This fixed foot of a welding robot carries its first axis and takes in the cables. Heights are from the floor.

- Floor: four M16 bolts on a 270 mm square.
- Reducer: 176 mm spigot on a face at 100 mm, nine M10 bolts from below on a 140 mm circle. Grease must enter under it.
- Cable tube: 56 mm pilot from below, four M5 screws on a 74 mm circle.
- Turret: turns above 180.5 mm. Its skirt, 134 mm in radius, hangs inside down to 150 mm; a lug passes outside at 161 mm radius.
- Stop pin: 25 mm thick, 175 mm behind the axis, 36 mm sunk below a seat at 122 mm. It may bend to either side.
- Rear connector plate: 266 x 131 mm, eight M5 screws. A pan closes the underside.
- Loads: 1,400 N m overturning; 22 kN on the pin in a crash.
- Wet workshop. 1,000 a year.

The base needs stiffness and a hollow inside, and its weight does no harm, so I sand cast it in iron round one core. The drum is 320 mm across with walls of about 10 mm. An 18 mm deck carries the reducer, and a box behind it holds the connectors.

Only four machined feet touch the floor, so the base can't rock on its middle. The overturning moment is worst across a diagonal: 1,400 / 0.382 = 3.7 kN on one bolt, which is little for M16.

The stop pin stands in a solid boss, which closes round and below its 36 mm shank. A trough behind the drum gives it room to lean either way.

The well round the reducer drains outward through two 7 mm holes. Grease comes in through a drilled rib of the deck and rises into a shallow gallery under the reducer. The rim, deck and seats are milled from above, and the pan seat from below. The tube pilot is finished from above too, together with the reducer seat, so that the two line up.

CAD program (build123d, mm):

```python
"""Base."""

import functools
import math
from typing import NamedTuple
from build123d import *

CENTRE = (0, 0)
DRAFT = 1.5  # degrees, on sand castings
STOCK = 2.5  # on cast faces that are machined
LEAD_IN = 0.5  # chamfer on seats and spigots
PITCH = {3: 0.5, 4: 0.7, 5: 0.8, 6: 1, 8: 1.25, 10: 1.5, 12: 1.75}  # ISO 261
CLEAR = {3: 3.4, 4: 4.5, 5: 5.5, 6: 6.6, 8: 9, 10: 11}  # ISO 273
DRILL_POINT = 140
PIPE_D, PIPE_PITCH = 13.157, 1.337  # R1/4, ISO 7


def polar(r, angle, about=CENTRE):
    return about[0] + r * math.cos(math.radians(angle)), about[1] + r * math.sin(math.radians(angle))


def bolt_circle(d, count, start=0, about=CENTRE):
    return [polar(d / 2, start + 360 * k / count, about) for k in range(count)]


def both_sides(half):
    """Corners on one side of the first axis, then their mirror images, as one loop."""
    return [*half, *[(u, -v, *rest) for u, v, *rest in reversed(half)]]


def filleted(corners):
    """An outline is a loop of circles (u, v, radius), anticlockwise, joined by tangents; hollows have a negative radius. This gives it from corners (u, v, fillet)."""
    loop = []
    for k, (u, v, r) in enumerate(corners):
        back, on = ((Vector(*corners[(k + step) % len(corners)][:2]) - Vector(u, v)).normalized() for step in (-1, 1))
        sine = on.cross(back).Z
        centre = Vector(u, v) + (back + on) * (r / abs(sine))
        loop.append((centre.X, centre.Y, math.copysign(r, sine)))
    return loop


def oblong(u0, u1, v0, v1, r):
    return filleted([(u0, v0, r), (u1, v0, r), (u1, v1, r), (u0, v1, r)])


def grown(outline, by):
    return [(u, v, r + by) for u, v, r in outline]


class Flat(NamedTuple):
    name: str
    side: str
    level: float
    outline: list
    height: float = 2 * STOCK  # of what is cut away
    hollow: float = 0  # only a band this wide inside the outline has metal


class Seat(NamedTuple):
    name: str
    side: str
    level: float
    at: tuple
    d: float
    depth: float
    cored: float = 0  # diameter that is open before
    fit: bool = False  # finished to IT7, with a lead-in
    in_line: bool = False  # finished from the far side, together with the seat that it must line up with


class Holes(NamedTuple):
    name: str
    side: str
    level: float
    places: list
    d: float
    depth: float
    kind: str = "drill"  # drill, flat (counterbore), ream, tap, tap through


class Port(NamedTuple):
    """A hole at any angle, drilled in a jig, and reamed, or tapped if it has a pitch."""
    at: tuple
    along: tuple
    d: float
    depth: float
    pitch: float = 0
    thread: float = 0
    reamed: bool = False


class Stop(NamedTuple):
    """A soft steel pin in a polyurethane sleeve. It holds the drive's peak torque, bends in a crash at speed, and is then renewed."""
    d: float
    sunk: float
    buffer: float
    puller: int
    height: float = 24


MAIN_STOP = Stop(25, 36, 32, 8)
BASE_STOP = MAIN_STOP._replace(height=55)  # long, so that it bends before the turret's lug does


def circles(places, d):
    return [[(u, v, d / 2)] for u, v in places]


def radial(side, level, about, r, angle):
    """A place on a round that lies along that axis, and the way in from there."""
    order = {"X": (2, 0, 1), "Y": (0, 2, 1), "Z": (0, 1, 2)}[side]
    return [tuple(point[k] for k in order) for point in ((*polar(r, angle, about), level), (*polar(-1, angle), 0))]


def zero_hole(*where):
    """One of two holes 4 H7 either side of a joint. A gauge with two pins enters both when the axis stands at its zero."""
    return Port(*radial(*where), 4, 5, reamed=True)


def grease_port(at, along, depth, thread=13):
    """For an R1/4 plug. Each reducer has one on either side, so that new grease drives the old through it and out."""
    return Port(tuple(at), along, PIPE_D, depth, PIPE_PITCH, thread)


J1_CARRIER = 176
J1_DECK_BOLTS = bolt_circle(140, 9)
DRUM_D, DRUM_TOP = 320, 178
PLATE_HALF, PLATE_UNDER, PLATE_TOP, FOOT_TOP = 168, 5, 24, 29
FOOT = filleted([(86, 142, 6), (142, 86, 6), (172, 96, 6), (172, 142, 8), (142, 172, 8), (96, 172, 6)])
FLOOR_PITCH, FLOOR_HOLE = 270, 18  # for M16 bolts
FLOOR_HOLES = bolt_circle(FLOOR_PITCH * math.sqrt(2), 4, 45)
EYE_BOLTS = bolt_circle(382, 4, 34)  # M12 for DIN 580 eye bolts, by which the folded robot is slung
BOX_BACK, BOX_TOP = -312, 140
BOX = filleted(both_sides([(BOX_BACK - 5, -135, 8), (-236, -135, 24), (-208, -70, 22), (-110, -70, 12)]))
BOX_LIP, BOX_LIP_TOP = filleted(both_sides([(BOX_BACK - 4, -139, 8), (-233, -139, 28), (-205, -74, 18), (-110, -74, 12)])), 13
BOX_ROOM = filleted(both_sides([(BOX_BACK + 14, -119, 10), (-249, -119, 10), (-219, -57, 34), (-90, -57, 10)]))
BOX_MOUTH = oblong(-114, 114, 27, 120, 10)
DECK_UNDER, DECK_TOP, CELLAR_D, WELL_D = 82, 100, 272, 294  # the deck carries the J1 reducer
J1_STOP, J1_STOP_Z = (-175, 0), 122
J1_STOP_BOSS = oblong(J1_STOP[0] - 27, -150, -32, 32, 14)
TROUGH, TROUGH_FLOOR = oblong(J1_STOP[0] - 23, -120, -42, 90, 8), J1_STOP_Z + 2  # behind the drum: the stop pin bends along it either way, and it drains to the left
TROUGH_BED, TROUGH_UNDER = oblong(J1_STOP[0] - 35, -80, -75, 75, 6), TROUGH_FLOOR - 10
TUBE_SCREWS, TUBE_PILOT = bolt_circle(74, 4, 45), 56
PAN_Z = 8.6
PAN = [(0, 0, 156), *both_sides([(-153, 91, -20), (-194, 91, -20), (-252, 111, 23), (-302, 126, 8)])]
PAN_SEAT = grown([*PAN[:4], *[(BOX_BACK, y, r) for _, y, r in PAN[4:6]], *PAN[6:]], 1.5)  # runs out under the connector panel
PAN_SCREWS = [*[polar(148, a) for a in range(-150, 151, 30)], *both_sides([(-180, 63.5), (-228, 96), (-272, 126), (-304, 80)]), (-304, 0)]
PANEL_SCREWS = [(y, z) for y in (-122, -42, 42, 122) for z in (17, 130)]
BASE_EARTH = (-54, 0)
BASE_POSTS = both_sides([(-124, -22)])  # for the clips of the two bundles
BASE_CLAMPS = Holes("clamping holes, plugged afterwards", "+Z", DECK_TOP - 4, bolt_circle(256, 4, 45), 8, 20, "tap through")
BASE_PORTS = [*[Port(*radial("Z", DECK_TOP - 1.5, CENTRE, 158, angle), 7, 20) for angle in (70, 135)], zero_hole("Z", 168, CENTRE, 157, 190)]  # the well drains outward
J1_INLET_Z, J1_INLET_ANGLE, J1_INLET_R = 90, 100, 40  # grease goes in through a rib of the deck, and comes up under the reducer
J1_INLET = grease_port(*radial("Z", J1_INLET_Z, CENTRE, 158.4, J1_INLET_ANGLE), 18)
J1_GREASE_WAYS = [Port(J1_INLET.at, J1_INLET.along, 10, 121), Port((*polar(J1_INLET_R, J1_INLET_ANGLE), DECK_TOP - 1.5), (0, 0, -1), 6, 9)]
BASE_CUTS = [
    *[Flat("foot", "-Z", 0, [(x, y, 54)], STOCK + 0.5) for x, y in FLOOR_HOLES],
    Flat("seat of the floor pan", "-Z", PAN_Z, PAN_SEAT, PAN_Z - PLATE_UNDER + 0.5, 24),
    Seat("cable tube flange", "-Z", DECK_UNDER - 3, CENTRE, 166, 3, 44),
    Seat("cable tube pilot", "-Z", DECK_UNDER, CENTRE, TUBE_PILOT, 26, 44, True, True),
    Holes("reducer bolts", "-Z", DECK_UNDER, J1_DECK_BOLTS, CLEAR[10], 26),
    Holes("cable tube screws and earth screw", "-Z", DECK_UNDER, [*TUBE_SCREWS, BASE_EARTH], 5, 11.5, "tap"),
    Holes("post seats", "-Z", DECK_UNDER - 3, BASE_POSTS, 16, 3, "flat"),
    Holes("posts", "-Z", DECK_UNDER, BASE_POSTS, 6, 12, "tap"),
    Holes("floor pan screws", "-Z", PAN_Z, PAN_SCREWS, 5, 10, "tap"),
    Flat("rim of the drum", "+Z", DRUM_TOP, [(0, 0, DRUM_D / 2 + 4)], STOCK + 0.5, 24),
    Seat("deck", "+Z", DECK_TOP + 6, CENTRE, J1_CARRIER + 14, 3, TUBE_PILOT),
    Seat("reducer seat", "+Z", DECK_TOP + 3, CENTRE, J1_CARRIER, 3, TUBE_PILOT, True),
    Seat("grease gallery", "+Z", DECK_TOP, CENTRE, 2 * J1_INLET_R + 10, 1.5, TUBE_PILOT),
    Holes("floor bolt seats", "+Z", FOOT_TOP + 1, FLOOR_HOLES, 34, 3, "flat"),
    Holes("floor bolts", "-Z", 0, FLOOR_HOLES, FLOOR_HOLE, FOOT_TOP + 1),
    Holes("eye bolts", "-Z", 0, EYE_BOLTS, 12, FOOT_TOP + 1, "tap through"),
    Holes("stop buffer seat", "+Z", DRUM_TOP, [J1_STOP], BASE_STOP.buffer + 1, DRUM_TOP - J1_STOP_Z, "flat"),
    Holes("stop pin", "+Z", J1_STOP_Z, [J1_STOP], BASE_STOP.d, BASE_STOP.sunk + 0.5, "ream"),
    Flat("connector panel face", "-X", BOX_BACK, oblong(-145, 145, -5, 150, 4), 6),
]
PANEL_THREADS = Holes("connector panel screws", "-X", BOX_BACK, PANEL_SCREWS, 5, 9, "tap")


def spot(side, level, place=CENTRE):
    u, v = place[:2]
    return Vector({"X": (level, u, v), "Y": (u, level, v), "Z": (u, v, level)}[side[-1]])


def way(side):
    return spot(side, -1 if side[0] == "-" else 1)


def on(side, level, place=CENTRE, turn=0):
    """A place on a face, with z pointing out to that side."""
    return Location(Plane(spot(side, level, place), spot(side, 0, polar(1, turn)), way(side)))


def arcs(outline):
    """Start, middle and end of each arc of an outline."""
    normals = [math.degrees(math.atan2(b[1] - a[1], b[0] - a[0]) - math.acos((a[2] - b[2]) / math.dist(a[:2], b[:2]))) for a, b in zip(outline, outline[1:] + outline[:1])]
    found = []
    for k, (u, v, r) in enumerate(outline):
        sweep = (normals[k] - normals[k - 1]) % math.copysign(360, r)
        found.append([polar(r, normals[k - 1] + sweep * part, (u, v)) for part in (0, 0.5, 1)])
    return found


def sketch(side, level, outline):
    if len(outline) == 1:
        return Face(Wire.make_circle(outline[0][2], Plane(on(side, level, outline[0], 200))))
    bows = [[spot(side, level, p) for p in bow] for bow in arcs(outline)]
    return Face(Wire([edge for a, b in zip(bows, bows[1:] + bows[:1]) for edge in (Edge.make_three_point_arc(*a), Edge.make_line(a[2], b[0]))]))


def pad(side, start, end, outline, draft=0, edge=0):
    """An outline extruded from start to end, narrowing by the draft, with a rounded far edge."""
    along = spot(side, math.copysign(1, end - start))
    face = sketch(side, start, outline)
    with BuildPart() as part:
        extrude(face if face.normal_at().dot(along) > 0 else -face, amount=abs(end - start), taper=draft)
        if edge:
            fillet(part.faces().sort_by(Axis((0, 0, 0), along))[-1].edges(), edge)
    return part.part


def parted(side, ends, outline, edges=(0, 0), parting=0, draft=DRAFT):
    """A pad with draft to both sides of the mould's parting."""
    return pad(side, parting, ends[0], outline, draft, edges[0]) + pad(side, parting, ends[1], outline, draft, edges[1])


def turned(profile, side="+Z", at=CENTRE):
    """A body of revolution through (diameter, level) or (diameter, level, fillet)."""
    with BuildPart() as part:
        with BuildSketch(Plane.XZ) as half:
            Polygon(*[(p[0] / 2, p[1]) for p in profile], align=None)
            for d, level, r in (p for p in profile if len(p) == 3):
                fillet(half.vertices().sort_by_distance((d / 2, level, 0))[0], r)
        revolve(axis=Axis.Z)
    return part.part.moved(on(side, 0, at, 200))


def rod(side, start, end, at, d):
    return Solid.make_cylinder(d / 2, abs(end - start), Plane(on("+" + side[-1], min(start, end), at)))


def blend(part, body, r):
    """Joins a body to the part with a fillet in the corner between them."""
    whole = part.part + body
    add(whole.fillet(r, new_edges(part.part, body, combined=whole)), mode=Mode.REPLACE)


def drill_depth(holes):
    return holes.depth + (3 * PITCH[holes.d] if holes.kind == "tap" else 1.5 if holes.kind == "ream" else 0)


def drill_size(holes):
    return round(holes.d - PITCH[holes.d], 1) if "tap" in holes.kind else round(holes.d - 0.2, 1) if holes.kind == "ream" else holes.d


def removed(feature):
    """The metal that a machined feature takes away."""
    if isinstance(feature, Flat):
        return [Solid.extrude(sketch(feature.side, feature.level, feature.outline), way(feature.side) * feature.height)]
    d, depth = feature.d, feature.depth
    if isinstance(feature, Port):
        core, thread = round(d - feature.pitch, 1), feature.thread or depth
        below = [(core, depth), (core, thread)] if feature.pitch else []
        return [turned([(0, -2), (d, -2), (d, thread), *below[::-1], (0, depth + 0.3 * core)]).moved(Location(Plane(feature.at, z_dir=feature.along)))]
    if isinstance(feature, Seat):
        mouth = [(d, -LEAD_IN), (d + 2 * LEAD_IN, 0)] if feature.fit else [(d, 0)]
        return [turned([(0, 0), (0, -depth), (d, -depth), *mouth]).moved(on(feature.side, feature.level, feature.at))]
    core, deep = drill_size(feature), drill_depth(feature)
    point = 0 if feature.kind in ("flat", "tap through") else core / 2 / math.tan(math.radians(DRILL_POINT / 2))
    below = [(core, -deep), (core, -depth)] if deep > depth else []
    hole = turned([(0, 0), (0, -deep - point), *below, (d, -depth), (d, 0)])
    return [hole.moved(on(feature.side, feature.level, place)) for place in feature.places]


def machine(features):
    for kind in (Flat, Seat, Holes, Port):
        if cuts := [cut for feature in features if isinstance(feature, kind) for cut in removed(feature)]:
            add(cuts, mode=Mode.SUBTRACT, clean=kind in (Flat, Seat))


@functools.cache
def base_body():
    with BuildPart() as base:
        add(pad("Z", PLATE_UNDER, DRUM_TOP + STOCK, [(0, 0, DRUM_D / 2)], 1.1))
        blend(base, pad("Z", PLATE_UNDER, BOX_TOP, BOX, 1.1, 5) - pad("Z", BOX_TOP + 6, TROUGH_FLOOR, TROUGH, DRAFT, 5), 4)
        add(pad("Z", PLATE_UNDER, BOX_LIP_TOP, BOX_LIP, 3, 2))
        add(pad("Z", PLATE_UNDER, PLATE_TOP, oblong(-PLATE_HALF, PLATE_HALF, -PLATE_HALF, PLATE_HALF, 60), DRAFT, 2))
        add(turned([(0, 10), (DRUM_D + 11, 10), (DRUM_D + 10, PLATE_TOP - 0.5), (DRUM_D + 0.5, PLATE_TOP + 1.5, 5), (DRUM_D - 3, PLATE_TOP + 10), (0, PLATE_TOP + 10)]))
        foot = parted("Z", (-STOCK, FOOT_TOP), FOOT, (0, 3), PLATE_UNDER)
        with PolarLocations(0, 4):
            add(foot)
    return base.part


def base_room():
    deck, top = DECK_UNDER - STOCK, DECK_TOP + 3 + STOCK
    with BuildPart() as room:
        add(turned([(0, -20), (CELLAR_D, -20), (CELLAR_D, 24), (WELL_D + 2, 34, 10), (WELL_D + 2, deck, 8), (48, deck), (48, top), (196, top), (216, top - 11, 10),
                    (WELL_D, top - 11, 8), (WELL_D, DRUM_TOP + 25), (0, DRUM_TOP + 25)]))
        add(pad("Z", -20, BOX_TOP - 10, BOX_ROOM, 0, 6) - rod("Z", deck - 1, BOX_TOP, CENTRE, DRUM_D - 4) - pad("Z", BOX_TOP, TROUGH_UNDER, TROUGH_BED, 3, 4))
        add(pad("X", BOX_BACK + 20, BOX_BACK - 25, BOX_MOUTH))
        add(pad("Z", TROUGH_UNDER, J1_STOP_Z - BASE_STOP.sunk - 12, J1_STOP_BOSS, 3, 4), mode=Mode.SUBTRACT)
        rib = [(*polar(r, J1_INLET_ANGLE), 12) for r in (90, WELL_D / 2)]
        add([pad("Z", top - 13, top - 3, outline, 5, 2) for outline in (rib, *circles(BASE_POSTS, 20))], mode=Mode.SUBTRACT)  # over the grease way and the posts' threads
    return room.part


with BuildPart() as base:
    add(base_body())
    add(base_room(), mode=Mode.SUBTRACT)
    machine([*BASE_CUTS, BASE_CLAMPS, PANEL_THREADS, *BASE_PORTS, J1_INLET, *J1_GREASE_WAYS])

result = base.part
```
